In a spraying helicopter's belt drive, this deck spans two upright side plates with inner faces at y = ±38 (all mm) and holds a 15×32×9 mast bearing at x = 0 and a 10×22×6 layshaft bearing at x = 97, both with lower faces at z = 0. On top, at z = 12, stand three servo posts, 60°, 180° and 300° round the mast from the layshaft's side, each with M4 threads 16 out and 20 and 31 anticlockwise and a 3 mm dowel midway, and a sliding motor plate with M4 slots at x = −149 and −87, y = ±21, whose 36 mm pulley passes down at x = −118. The mast bearing pushes up with 570 N, four 10 mm tank pins with M6 ends enter sideways at x = ±120, z = 4, each carrying 80 N at y = 151, and 300 decks are needed yearly. Each side plate has its holes for the deck at z = 6: 4.5 mm ones for M4 screws at x = −149, −87 and 25, and for 5 mm shoulder screws a reamed hole at x = −35 and a close slot at x = 96.

The deck must keep two shafts parallel and take lift and tank weight. I mill it from 7075 plate and bore both bearing seats in one set-up. The seats open downward, so lift presses the mast bearing against a 2 mm shoulder.

The lugs and bosses are 12 mm deep, and 16 mm at the tank pins; between them a 4 mm web lies at the top, with windows. The side lugs are tapped M4. Four of them also have 5 mm counterbores for shoulder screws, which place the deck between the plates.

Each tank pin bends with 80 N × 113 mm = 9 N m at the lug's face. An M6 thread core would see about 850 MPa, the full 10 mm section 92 MPa. So the lugs are bored 10 mm for the first 10 mm, and the M6 thread behind only keeps the pin in.

The motor opening is 46 × 37 mm, so the motor drops in with its pulley on and can still slide.

The model, in FreeCAD:

```python
"""Main deck."""

import FreeCAD as App
import Part
from FreeCAD import Vector

PITCH = {3: 0.5, 4: 0.7, 5: 0.8, 6: 1, 9.73: 0.907}  # ISO coarse threads, and G1/8
CLEAR = {3: 3.4, 4: 4.5, 5: 5.5, 6: 6.6}
LEAD_IN = 0.4
TIGHT = 0.01
INSIDE, PLATE = 38, 2  # half the room between the side plates
DECK, WEB = 12, 4
MAIN_Z = 399
LOWER_LUGS, MOTOR_LUGS, MAIN_LUGS = (-24, 45, 108), (-149, -87), (-35, 25, 96)
REAMED_LUGS, SLOTTED_LUGS = (LOWER_LUGS[0], MAIN_LUGS[0]), (LOWER_LUGS[-1], MAIN_LUGS[-1])  # a reamed hole in the side plate places each deck, and a close slot levels it
FITTED_LUGS = REAMED_LUGS + SLOTTED_LUGS
FITTED_D = 5
FITTED_L = 4
MOTOR_X = -118
LAY_X = 97
MOTOR_SCREW_Y = 21
BEARINGS = {  # bore, outside, width, outside of the inner ring
    "6002": (15, 32, 9, 20.4), "6900": (10, 22, 6, 13.8), "609": (9, 24, 7, 14.4),
    "696": (6, 15, 5, 8.9), "6807": (35, 47, 7, 38.8), "3800": (10, 19, 8, 12.9), "MR105": (5, 10, 4, 6.8)}
FIXED_R = 42
SERVO_ANGLES = (180, 60, 300)
HORN_TOP = 16.5
BALL_W = 6
BALL_SPACER = 2.5
BALL_OFF = BALL_SPACER + BALL_W / 2
POST_FACE = FIXED_R - BALL_OFF - HORN_TOP
POST_T = 8
POST_SCREWS = (20, 31)
POST_DOWEL = sum(POST_SCREWS) / 2
PIN_LUG, PIN_SPIGOT, PIN_REACH = 16, 10, 19  # each pin's full section stands in a bored lug; its thread only keeps it there
PIN_X = 120
PIN_Z = MAIN_Z + DECK - PIN_LUG / 2
PIN_D = 10
Y = Vector(0, 1, 0)
Z = Vector(0, 0, 1)
SIDES = (-1, 1)

solids, cuts = [], []


def bore(at, way, d, depth, lead=0, point=False):
    """A hole from a face, with a lead-in chamfer, and a flat floor or a drill's point."""
    cuts.append(Part.makeCylinder(d / 2, depth, at, way))
    if lead:
        cuts.append(Part.makeCone(d / 2 + lead, d / 2, lead, at, way))
    if point:
        cuts.append(Part.makeCone(d / 2, 0, 0.3 * d, at + way * depth, way))


def tap_drill(d):
    return round(d - PITCH[d], 1)


def tapped(at, way, d, depth):
    """A blind thread, with the tap drill running on under it."""
    core, end = tap_drill(d) / 2, depth + 2 * PITCH[d]
    cuts.append(Part.makeCylinder(d / 2, depth, at, way))
    cuts.append(Part.makeCylinder(core, end, at, way))
    cuts.append(Part.makeCone(core, 0, 0.6 * core, at + way * end, way))


def upright_edges(shape):
    return [e for e in shape.Edges if e.BoundBox.XLength < 0.001 and e.BoundBox.YLength < 0.001]


def oblong(x0, x1, y0, y1, radius):
    """A piece of the web's thickness, with round corners."""
    box = Part.makeBox(x1 - x0, y1 - y0, WEB, Vector(x0, y0, DECK - WEB))
    return box.makeFillet(radius, upright_edges(box))


def lug(x, s, width, reach, height):
    """A block inside a side plate, with its two inner corners round."""
    y = min(s * INSIDE, s * (INSIDE - reach))
    box = Part.makeBox(width, reach, height, Vector(x - width / 2, y, DECK - height))
    inner = [e for e in upright_edges(box) if abs(e.CenterOfMass.y) < INSIDE - reach / 2]
    solids.append(box.makeFillet(3, inner))


def slot(x, length, width):
    """A slot through the web, along x."""
    r, c, z = width / 2, (length - width) / 2, DECK - WEB
    outline = Part.Wire([
        Part.LineSegment(Vector(x - c, -r, z), Vector(x + c, -r, z)).toShape(),
        Part.Arc(Vector(x + c, -r, z), Vector(x + c + r, 0, z), Vector(x + c, r, z)).toShape(),
        Part.LineSegment(Vector(x + c, r, z), Vector(x - c, r, z)).toShape(),
        Part.Arc(Vector(x - c, r, z), Vector(x - c - r, 0, z), Vector(x - c, -r, z)).toShape()])
    return Part.Face(outline).extrude(Z * WEB)


def post_point(angle, v):
    """Where a hole under a servo post lies, on the underside of the web."""
    return App.Rotation(Z, angle).multVec(Vector(POST_FACE - POST_T / 2, v, DECK - WEB))


POST_HOLES = [post_point(a, v) for a in SERVO_ANGLES for v in POST_SCREWS]
POST_DOWELS = [post_point(a, POST_DOWEL) for a in SERVO_ANGLES]


def side_lugs(xs, reach=13):
    for x in xs:
        for s in SIDES:
            lug(x, s, 10, reach, DECK)
            at = Vector(x, s * INSIDE, DECK / 2)
            tapped(at, Y * -s, 4, 9.5)
            if x in FITTED_LUGS:
                bore(at, Y * -s, FITTED_D, FITTED_L - PLATE + 1, point=True)


def bearing_boss(x, bearing):
    """A boss whose seat opens downward, with a shoulder for the outer ring."""
    _, outside, width, _ = BEARINGS[bearing]
    mouth = Vector(x, 0, 0)
    solids.append(Part.makeCylinder(outside / 2 + 3, DECK, mouth))
    bore(mouth, Z, outside - TIGHT, width, LEAD_IN)
    bore(mouth, Z, outside - 4, DECK)


web = oblong(-158, 132, -INSIDE, INSIDE, 3)
cuts.append(slot(MOTOR_X, 46, 37))
for x in (-61, 62):
    cuts.append(oblong(x - 16, x + 16, -27, 27, 8))
for at in POST_HOLES:
    bore(at, Z, CLEAR[4], WEB)
for at in POST_DOWELS:
    bore(at, Z, 3, WEB)

side_lugs(MAIN_LUGS)
side_lugs(MOTOR_LUGS, 22)
for x in (-PIN_X, PIN_X):
    for s in SIDES:
        lug(x, s, PIN_LUG, PIN_REACH, PIN_LUG)
        at = Vector(x, s * INSIDE, PIN_Z - MAIN_Z)
        bore(at, Y * -s, PIN_D, PIN_SPIGOT, LEAD_IN)
        bore(at, Y * -s, 6, PIN_REACH)
bearing_boss(0, "6002")
bearing_boss(LAY_X, "6900")
for x in MOTOR_LUGS:
    for s in SIDES:
        bore(Vector(x, s * MOTOR_SCREW_Y, 0), Z, 4, DECK)

deck = web.multiFuse(solids).removeSplitter()
result = deck.cut(cuts).removeSplitter()
Part.show(result)
```
